The rear of a round motor pack needs a lid that also carries its stop button and its power socket. A technician must be able to lift it aside with both still plugged in.

Distances run backward from the hub board's rear face:
- The cover, 62 mm outside and 59 mm inside, ends at 6.9 mm.
- Four M2.5 threads lie under the board, which is 1.6 mm thick, on 20.5 mm radius at 25.7°, 128.6°, 231.4° and 334.3° from the first motor. They are 6 mm deep.
- Stop button: M12, 20 mm deep from the panel's outer face, on the central axis. A palm may hit it with 100 N.
- Socket: M9, 10 mm deep, with an 11 mm flange and a nut 11 mm across flats. It must face where a palm on the button won't touch its plug.
- Both panels may be 3 mm thick.

Leads need room for a loop. It lives under a drape, indoors. 40 packs a year.

A palm on the button should load the frame, not the thin cover. So four posts, 7.5 mm thick, run from the cap's floor right to the hub board, and the rim stops 0.3 mm short of the cover. The 100 N goes down the posts.

Such deep posts and a side opening would complicate a mould, and 40 a year don't pay for one. I print it in PA12.

The cap is 62 mm outside, with a 3 mm floor and a 2 mm rounded edge. A 58.4 mm lip enters the cover by 2.7 mm. The inside is 22 mm deep, enough for the button and a loop of slack leads.

The screws sit in 5 mm wells and clamp the last 10 mm of each post, so an M2.5 × 16 gets 4.4 mm of thread below the board.

The button has a 12.3 mm hole in the centre. The socket goes in the side wall, at 77°, clear of the palm. There a flat outside and one inside leave an even 3 mm for flange and nut.

The part in FreeCAD (millimetres):

```python
"""End cap. z runs forward, and the hub board's rear face lies at z = -61.8."""

import math
import FreeCAD as App
import Part
from FreeCAD import Vector

AXES = 7
PLATE_T = 3
COLUMN_LENGTH = 47.2
REAR_PLATE_Z = -COLUMN_LENGTH - PLATE_T
BOARD_T = 1.6
POST_RING = 20.5
POST_H = 10
HUB_BOARD_Z = REAR_PLATE_Z - POST_H
COVER_D, COVER_WALL, PANEL_T, PRINT_PLAY, BOSS_D, HEAD_ROOM = 62, 1.5, 3, 0.3, 7.5, 5
CAP_Z, CAP_FLOOR, CAP_LIP, CAP_SEAT = -69, -84, 3, 10
STOP_D = 12
INLET_D = 9
INLET_Z = -76.5
INLET_FACE = 29.8
INLET_PAD = 12
MOTOR_ANGLES = [360 * k / AXES for k in range(AXES)]
VALLEYS = [angle + 180 / AXES for angle in MOTOR_ANGLES]
SCREW_ANGLES = [VALLEYS[k] for k in (0, 2, 4, 6)]
INLET_ANGLE = VALLEYS[1]
CLEARANCE = {1.6: 1.8, 2: 2.2, 2.5: 2.7, 3: 3.4, 4: 4.5}  # ISO 273


def polar(radius, angle):
    return radius * math.cos(math.radians(angle)), radius * math.sin(math.radians(angle))


def bolt_circle(z, diameter, height, radius, angles):
    """Cylinders across the motor pack."""
    return [Part.makeCylinder(diameter / 2, height, Vector(*polar(radius, angle), z)) for angle in angles]


def inlet_plane():
    """The seat of the inlet's flange; its normal points into the cap."""
    return Vector(*polar(INLET_FACE, INLET_ANGLE), INLET_Z), Vector(*polar(-1, INLET_ANGLE), 0)


floor, board, lip = CAP_FLOOR - PANEL_T, HUB_BOARD_Z - BOARD_T, COVER_D - 2 * (COVER_WALL + PRINT_PLAY)

part = Part.makeCylinder(COVER_D / 2, CAP_Z - floor, Vector(0, 0, floor))
part = part.makeFillet(2, [e for e in part.Edges if abs(e.CenterOfMass.z - floor) < 1e-4])
part = part.fuse(Part.makeCylinder(lip / 2, CAP_LIP, Vector(0, 0, CAP_Z))).removeSplitter()

cavity = Part.makeCylinder(lip / 2 - COVER_WALL, board - CAP_FLOOR, Vector(0, 0, CAP_FLOOR))
# a flat for the inlet's nut
flat = Part.makeBox(PANEL_T, COVER_D, board - CAP_FLOOR, Vector(INLET_FACE - PANEL_T, -COVER_D / 2, CAP_FLOOR))
flat.rotate(Vector(0, 0, 0), Vector(0, 0, 1), INLET_ANGLE)
part = part.cut(cavity.cut(flat))

part = part.fuse(bolt_circle(CAP_FLOOR, BOSS_D, board - CAP_FLOOR, POST_RING, SCREW_ANGLES)).removeSplitter()
part = part.cut(bolt_circle(floor, CLEARANCE[2.5] + 0.2, board - floor, POST_RING, SCREW_ANGLES))
part = part.cut(bolt_circle(floor, HEAD_ROOM, board - CAP_SEAT - floor, POST_RING, SCREW_ANGLES))
part = part.cut(Part.makeCylinder((STOP_D + PRINT_PLAY) / 2, PANEL_T, Vector(0, 0, floor)))

seat, inward = inlet_plane()
part = part.cut(Part.makeCylinder(INLET_PAD / 2, PANEL_T, seat, inward * -1))
part = part.cut(Part.makeCylinder((INLET_D + PRINT_PLAY) / 2, PANEL_T, seat, inward))

result = part.removeSplitter()
Part.show(result)
```
